- Takes heat from a pump's exhaust pipe into its cooling fins, carries a thermostat, and stops fingers reaching the boiler and mains below.
- Datum: where the pipe's axis leaves the flat side of the fin duct.
- Pipe: 12.7 mm outside, rising 3° outward. It brings about 3 % of the heater's 200 W.
- Lowest fin: its folded edge lies in the duct's side, flat from 6.8 to 12.9 mm above the datum.
- Condenser: upright, 25.4 mm across, axis 37.5 mm out. It is already on the pipe when this part slips over the pipe's free end.
- Housing lid: underside 21.9 mm above the datum, with a 36 mm wide slot from the duct to beyond the condenser.
- Thermostat: 16 mm disc with an M4 stud 6 mm long, facing outward. It must trip at 120 °C if the fan stops.
- 300 a year.

One bent sheet does all three jobs: an upright leg against the duct for heat and thermostat, and a level leg under the lid's slot for fingers.

The pipe brings 3 % of 200 W, 6 W. Even through a strip only as wide as the pipe, 1.5 mm copper needs 6 W × 10 mm / (390 W/mK × 12.7 mm × 1.5 mm) = 8 K to pass it to the fin. Stainless would need about 200 K. The sheet is laser cut, bent once, nickel-plated, and brazed to pipe and fin.

The pipe's hole is 12.9 mm. The thermostat's is 16.5 mm to one side, which keeps the disc 2 mm clear of the pipe. A width of 50 mm backs the whole disc and overlaps the slot by 7 mm on each side.

The level leg lies 5.8 mm below the lid, too little for a finger to turn in. It reaches past the condenser's near side in an open arc with 1 mm clearance, so the plate can slide up to the condenser along the pipe.

The part in build123d (millimetres):

```python
"""Finger plate. Leads the foreline's heat into the lowest fin, carries the thermostat,
and keeps fingers that come through the panel's slot from the boiler and the mains.
The z axis is the pump's axis, upward; the brief's datum is at (-40, 0, 94.4), and outward is -x."""

from math import radians, tan
from build123d import *

M4_CLEAR = 4.5
EXHAUST_X = -77.5
FIT = 0.1
SHELL_D, SHELL_WALL = 57, 1.5
SHELL_BORE = SHELL_D - 2 * SHELL_WALL
FORELINE_D = 12.7
FORELINE_Z = 93.7
FORELINE_FALL = 3
CONDENSER_D = 25.4
PLATE_FROM, PLATE_W, PLATE_T, PLATE_TOP, PLATE_LEG = EXHAUST_X + 8.5, 50, 1.5, 110.5, 26
FIN_W = 80
THERMOSTAT_X = -FIN_W / 2 - PLATE_T
THERMOSTAT_Y = 16.5
BEND_R = 1.5

fin_side, under, foot = -FIN_W / 2, PLATE_TOP - PLATE_T, PLATE_TOP - PLATE_LEG
with BuildPart() as part:
    with BuildSketch(Plane.XZ) as section:
        Polygon((PLATE_FROM, PLATE_TOP), (PLATE_FROM, under), (THERMOSTAT_X, under), (THERMOSTAT_X, foot), (fin_side, foot),
                (fin_side, PLATE_TOP), align=None)
        fillet(section.vertices().sort_by_distance((fin_side, PLATE_TOP))[1], BEND_R)
        fillet(section.vertices().sort_by_distance((fin_side, PLATE_TOP))[0], BEND_R + PLATE_T)
    extrude(amount=PLATE_W / 2, both=True)
    fillet(part.edges().filter_by(Axis.Z).group_by(Axis.X)[0] + part.edges().filter_by(Axis.X).group_by(Axis.Z)[0], 3)
    with Locations((EXHAUST_X, 0, PLATE_TOP)):
        Hole(CONDENSER_D / 2 + 1, PLATE_T)
    with BuildSketch(Plane.YZ.offset(fin_side)):
        with Locations((0, FORELINE_Z + (FIN_W + PLATE_T - SHELL_BORE) / 2 * tan(radians(FORELINE_FALL)))):
            Circle(FORELINE_D / 2 + FIT)
        with Locations((THERMOSTAT_Y, FORELINE_Z)):
            Circle(M4_CLEAR / 2)
    extrude(amount=-PLATE_T, mode=Mode.SUBTRACT)

result = part.part
```
